This part hangs a motor and drive screw under a router bed and takes the screw's thrust, up to 700 N either way. Datum: the screw axis, with z from the motor's face.

1. Motor: NEMA 23, pilot 38.1, four M5 screws on a 47.14 square.
2. Coupling: 25 in diameter, z 8 to 38. Its clamp screws, at z 13 and 33 and 7.5 off the axis, are turned with a key from one side.
3. Two bearings 26 × 8 end at z 70, behind a 0.5 shim. Their lock nut, 18.5 across corners, lies at z 42.6 to 54.
4. A cap closes the bearings at z 70, with M5 screws on a 43 square.
5. The bed's underside is 29 above the axis. Its M6 threads are at x ±38.1, z 22 and 48.
6. A 17 mm square switch goes beside the part, with M3 screws at z 48 and 60.

Chip dust falls around it. We build 200 a year.

Motor and bearings must share one axis, so one block holds both. It is milled from 6061 flat bar, bored from both ends, and anodised with the threads masked.

The body is 58 square and 70 long. From the motor's end a 38.2 bore runs 48 deep; it centres the pilot and leaves 6.6 round the coupling. A 21.5 neck passes the lock nut and forms a 2.25 shoulder for shim and bearings. The 26 seat is 16.5 deep, so the cap can clamp both outer rings.

Ears 8 thick reach to x ±47 under the bed and take four M6 screws. The thrust's moment is 700 × 29 ≈ 20 N m. The 70 mm length against the bed keeps the pull on the most loaded screw near 175 N.

Two 8 mm holes in one side admit the key. Both sides have M3 threads for the switch, so it can go on either.

CAD program (CadQuery, mm):

```python
"""X motor housing."""

import math
import cadquery as cq

SLOT_PITCH = 76.2
MOTOR_BOLTS = 47.14
MOTOR_PILOT = 38.1
HOUSING, HOUSING_LENGTH = 58, 70
HOUSING_ROOM, HOUSING_NECK = 48, 21.5
HOUSING_EAR, HOUSING_EAR_T, HOUSING_FOOT_Z = 47, 8, (22, 48)
BEARING_D = 26
BEARING_W = 8
BEARING_Z = HOUSING_LENGTH - 2 * BEARING_W
SHIM_T = 0.5  # its thickness is chosen for each housing, so that the cap clamps the outer rings
BEARING_SEAT = BEARING_Z - SHIM_T
CAP_BOLTS = 43
COUPLING_Z = (8, 38)
SWITCH_SCREW_Z = (48, 60)
PITCH = {3: 0.5, 5: 0.8}
CLEAR = {6: 6.6}
BOTH = (-1, 1)
PILOT_SEAT = MOTOR_PILOT + 0.1
LEAD_IN = 0.5


def tapped(mouths, m, depth):
    """Blind tapped holes from these mouths, along the normal of their workplane."""
    r, core = m / 2, (m - PITCH[m]) / 2
    drilled = depth + 2 * PITCH[m]
    wall = [(0, 0), (r, 0), (r, depth), (core, depth), (core, drilled),
            (0, drilled + core / math.tan(math.radians(59)))]
    tool = cq.Workplane("XZ").polyline(wall).close().revolve(360, (0, 0, 0), (0, 1, 0)).val()
    return mouths.eachpoint(lambda loc: tool.moved(loc), useLocalCoordinates=True)


half = HOUSING / 2
under = half - HOUSING_EAR_T
section = [(half, -half), (half, under), (HOUSING_EAR, under), (HOUSING_EAR, half),
           (-HOUSING_EAR, half), (-HOUSING_EAR, under), (-half, under), (-half, -half)]

pilot, seat = PILOT_SEAT / 2, BEARING_D / 2
room = [(0, 0), (pilot + LEAD_IN, 0), (pilot, LEAD_IN), (pilot, HOUSING_ROOM), (HOUSING_NECK / 2, HOUSING_ROOM), (HOUSING_NECK / 2, BEARING_SEAT), (seat, BEARING_SEAT),
        (seat, HOUSING_LENGTH - LEAD_IN), (seat + LEAD_IN, HOUSING_LENGTH), (0, HOUSING_LENGTH)]

block = cq.Workplane("XY").polyline(section).close().extrude(HOUSING_LENGTH)
block = block.cut(cq.Workplane("XZ").polyline(room).close().revolve(360, (0, 0, 0), (0, 1, 0)))

motor_screws = cq.Workplane("XY").rarray(MOTOR_BOLTS, MOTOR_BOLTS, 2, 2)
cap_screws = cq.Workplane("YX", origin=(0, 0, HOUSING_LENGTH)).rarray(CAP_BOLTS, CAP_BOLTS, 2, 2)
block = block.cut(tapped(motor_screws, 5, 12)).cut(tapped(cap_screws, 5, 12))

# for the key of the coupling's screws
block = block.cut(
    cq.Workplane("YZ", origin=(-half, 0, 0))
    .pushPoints([(7.5, COUPLING_Z[0] + 5), (7.5, COUPLING_Z[1] - 5)])
    .circle(8 / 2)
    .extrude(half - 13)
)

# the home switch goes on the side that is open
left = cq.Workplane("YZ", origin=(-half, 0, 0)).pushPoints([(0, z) for z in SWITCH_SCREW_Z])
right = cq.Workplane("ZY", origin=(half, 0, 0)).pushPoints([(z, 0) for z in SWITCH_SCREW_Z])
block = block.cut(tapped(left, 3, 6)).cut(tapped(right, 3, 6))

# ears
block = block.cut(
    cq.Workplane("XZ", origin=(0, half, 0))
    .pushPoints([(side * SLOT_PITCH / 2, z) for side in BOTH for z in HOUSING_FOOT_Z])
    .circle(CLEAR[6] / 2)
    .extrude(HOUSING_EAR_T)
)

result = block
```
